The foam pads in our limb cuffs have seams that run up their inner face, two on each of four pads. Something has to cover each seam so that it neither opens nor rubs. The pads are 116 and 118 mm high with 16 mm corners, and the seams lie where the inner face curves at 33 mm radius. A clothed leg slides and presses on them at every step. The pads are washed often. Eight go into each machine, 800 a year, and one size should do for all.

A narrow tape bonded over the seam is enough, as it carries no load but rubbing. I make it about 7 mm wide, which leaves some 3.5 mm of bond on each side of the seam, and 1.5 mm thick.

It is 116 mm long, so it ends flush with the edges of the 116 mm pads and 1 mm short of those of the 118 mm pads, and the same length suits both pad heights. A 100 mm tape would keep its ends out of the way when the pad is gripped and pulled out for washing. But it would also leave 8 or 9 mm of seam bare at each end, where a hand that pulls at the pad can start to open it. At 116 mm the tape's own ends lie where the hand grips the pad, and it could peel them if they were only bonded. So each end is also sewn down, with a few stitches across it, 7 mm from the end, that go through the pad. Behind the pad the thread then lies 3 or 4 mm inside the edge of the cuff's metal shell, which would chafe it if it crossed just there. The thread is polyester, which stands washing, and is drawn down into the fabric so that it doesn't rub the leg.

Fabric bends with the foam and stands washing. The strip is cut flat and curved over a form to 33 mm on its outer side, the radius of the pad's face. It then lies there without pulling at its long edges.

The part in build123d (millimetres):

```python
"""Pad welt. The tape that is bonded over a seam of a cuff's pad."""

import math
from build123d import *

CUFF_T = 2
CUFF_R = 45
PAD_T = 10
WEB_T = 1.5
CUT = Mode.SUBTRACT


def sin(degrees):
    return math.sin(math.radians(degrees))


def cos(degrees):
    return math.cos(math.radians(degrees))


def run_of(path):
    return sum(abs(math.radians(p[1])) * p[0] if isinstance(p, tuple) else p for p in path)


def station(path, s):
    """The place s along a path: X runs along it, Y across the band's thickness."""
    x = y = heading = 0
    for part in path:
        step = min(s, run_of([part]))
        if isinstance(part, tuple):
            r = math.copysign(part[0], part[1])
            turned = heading + math.degrees(step / r)
            x, y, heading = x + r * (sin(turned) - sin(heading)), y - r * (cos(turned) - cos(heading)), turned
        else:
            x, y = x + step * cos(heading), y + step * sin(heading)
        s -= step
    return Pos(x, y, 0) * Rot(0, 0, heading)


def edge_at(heights, share):
    """An edge of a band, which waves evenly through its heights."""
    k = min(int(share * (len(heights) - 1)), len(heights) - 2)
    return heights[k] + (heights[k + 1] - heights[k]) * (1 - cos(180 * (share * (len(heights) - 1) - k))) / 2


def band(path, t, low, high, corner=0, holes=()):
    """low, high: the edges, each a height or a list of heights. holes: (distance along, height, diameter, and a slot's length across the band)."""
    length, waves = run_of(path), isinstance(low, list)
    bottom, top = (min(low) - 1, max(high) + 1) if waves else (low, high)
    with BuildPart() as strip:
        with BuildSketch(Plane.XY.offset(bottom)):
            with BuildLine():
                for side in (-t / 2, t / 2):
                    for k, part in enumerate(path):
                        points = [(station(path, run_of(path[:k]) + f * run_of([part])) * Pos(0, side)).position for f in (0, 0.5, 1)]
                        ThreePointArc(*points) if isinstance(part, tuple) else Line(points[0], points[2])
                for s in (0, length):
                    Line(*[(station(path, s) * Pos(0, side)).position for side in (-t / 2, t / 2)])
            make_face()
        extrude(amount=top - bottom)
        if waves:
            count = round(length / 7)
            for k in range(-1, count + 2):
                z0, z1 = [edge_at(heights, min(max(k / count, 0), 1)) for heights in (low, high)]
                with BuildSketch(Plane(station([*path, 10], length * k / count) * Plane.YZ.location)):
                    with Locations((0, (z0 + z1) / 2)):
                        Rectangle(t + 4, z1 - z0)
            loft(mode=Mode.INTERSECT)
        if corner:
            fillet([e for e in strip.edges() if abs(e.length - t) < 0.01 and abs(e.tangent_at(0).Z) < 0.01 and any(
                math.dist(tuple(e.center())[:2], tuple(station(path, s).position)[:2]) < 0.01 for s in (0, length))], corner)
        for s, z, d, *long in holes:
            spans = {side: math.dist(*[(station(path, s + way * d / 2) * Pos(0, side)).position for way in (-1, 1)]) for side in (-t / 2 - 1, t / 2 + 1)}
            if max(spans.values()) > d + 1:  # in a thick bend a hole opens on the outside and closes on the inside
                for side, span in spans.items():
                    with BuildSketch(Plane(station(path, s) * Pos(0, side, z) * Rot(90, 0, 0))):
                        Circle(d / 2)
                        scale(by=(span / d, 1, 1))
                loft(mode=CUT)
                continue
            with BuildSketch(Plane(station(path, s) * Pos(0, 0, z) * Rot(90, 0, 0))):
                SlotOverall(long[0], d, rotation=90) if long else Circle(d / 2)
            extrude(amount=(t + 1) / 2, both=True, mode=CUT)
    return strip.part


# As long as the lower pads are high; each end is also sewn down, through the pad.
WELT = dict(path=[0.3, (CUFF_R - CUFF_T - PAD_T - WEB_T / 2, 12), 0.3], t=WEB_T, low=-58, high=58)

result = band(**WELT)
```
